- Keeps the inner rings of a caster's two swivel bearings apart on their stem.
- Stem: 20 mm. Bearings: 6004, with inner rings about 27 mm across at the face and a 0.6 mm corner at the bore.
- In the housing, the shoulders for the outer rings are 23.8 mm apart, with a 38 mm bore between them.
- An M8 screw at the stem's end clamps both inner rings and this part with about 15 kN. The balls must not carry that force.
- It turns with the stem, in a closed, greased space.
- 800 a year.

Length is what matters. If the spacer were shorter than the 23.8 mm between the shoulders, the screw would squeeze the bearings through their balls. I make it 24.0 mm, so the inner rings seat on steel first and 0.2 mm remains at an outer ring.

It is turned from free-cutting steel, then faced to length in a second set-up so that both ends come square.

The bore is 20.2 mm and slides over the stem. The outside is 26 mm, inside the edge of the inner rings and far from the housing. Between its broken edges and the rings' corners 138 mm² of contact remain, which 15 kN presses with 109 MPa. Broken outer edges of 0.5 mm keep burrs off the ring faces.

CAD program (CadQuery, mm):

```python
"""Swivel spacer."""

import cadquery as cq

BEARING_6004 = (20, 42, 12)
BARREL_SEATS = (0, 36)


def sleeve(d, inside, length, edge=0.5):
    """A turned bush with broken edges."""
    return (
        cq.Workplane("XY")
        .circle(d / 2)
        .extrude(length)
        .edges("%CIRCLE")
        .chamfer(edge)
        .faces(">Z")
        .workplane(origin=(0, 0, length))
        .hole(inside)
    )


ABUTMENT_D = 26


def make_swivel_spacer():
    return sleeve(ABUTMENT_D, BEARING_6004[0] + 0.2, BARREL_SEATS[1] - BEARING_6004[2])


result = make_swivel_spacer()
```
